- Pivot between the two halves of a pipe cutter's frame. It carries cutting load when shut and turns when the tool is opened.
- Datum: the outer face of the fork, on the head's side.
- Stack: fork ear 9.45 mm, eye 16 mm, fork ear 9.45 mm, with 0.05 mm of play each side of the eye; 35 mm overall. All holes are 11 mm.
- The far end takes an M8 stop nut with a nylon insert.
- The nut must be tight without pinching the fork.
- Load: up to 6.4 kN across the bolt, repeated at every cut.
- Must come out with ordinary spanners.
- Wet soil and grit; 3,000 a year.

A plain bolt would either pinch the fork or leave its nut loose, and its thread would bear in an ear. A shoulder bolt avoids all three.

The shoulder is 10.96 mm across and 35.2 mm long. It runs through both ears and stands 0.2 mm past the fork, so the nut seats on steel and the joint still turns. The thread's relief, 6.4 mm across and 2 long, lies wholly outside the fork and takes no side load.

Bending decides the steel. Each ear carries 3,200 N about 8.8 mm from the middle of the load in its half of the eye, which gives 28 N m. On a section modulus of 129 mm³ that is about 217 MPa. Quenched and tempered 42CrMo4 takes this with a wide margin and needs no heat treatment after turning.

I turn the bolt from 17 mm hexagon bar, so the head needs no milling. It is 6.5 mm high, and the M8 end is 10.5 mm long, relief included.

The model, in FreeCAD:

```python
"""Hinge bolt."""

import math

import FreeCAD as App
import Part
from FreeCAD import Vector

HINGE_D = 11
FORK_Z = 17.5
BOLT_D, BOLT_L, BOLT_FLATS, BOLT_HEAD_H = HINGE_D - 0.04, 2 * FORK_Z + 0.2, 17, 6.5
BOLT_M = 8
BOLT_END = 10.5
BOLT_NECK_D = 6.4
BOLT_NECK_L = 2

# Hexagon head with a conical crown
corner_r = BOLT_FLATS / 2 / math.cos(math.pi / 6)
corners = [
    Vector(corner_r * math.cos(i * math.pi / 3), corner_r * math.sin(i * math.pi / 3), -BOLT_HEAD_H)
    for i in range(6)
]
hexagon = Part.Face(Part.makePolygon(corners + [corners[0]])).extrude(Vector(0, 0, BOLT_HEAD_H))

crown_h = 1.2
crown_r = BOLT_FLATS / 2 + 1.5
crown = Part.makeCone(BOLT_FLATS / 2 - 0.5, crown_r, crown_h, Vector(0, 0, -BOLT_HEAD_H)).fuse(
    Part.makeCylinder(crown_r, BOLT_HEAD_H - crown_h, Vector(0, 0, crown_h - BOLT_HEAD_H))
)
head = hexagon.common(crown)

# Shank, neck and threaded end with its chamfer
shank = Part.makeCylinder(BOLT_D / 2, BOLT_L)
neck = Part.makeCylinder(BOLT_NECK_D / 2, BOLT_NECK_L, Vector(0, 0, BOLT_L))
thread = Part.makeCylinder(BOLT_M / 2, BOLT_END - 1 - BOLT_NECK_L, Vector(0, 0, BOLT_L + BOLT_NECK_L))
tip = Part.makeCone(BOLT_M / 2, BOLT_M / 2 - 1, 1, Vector(0, 0, BOLT_L + BOLT_END - 1))

bolt = head.multiFuse([shank, neck, thread, tip]).removeSplitter()

result = bolt
Part.show(result)
```
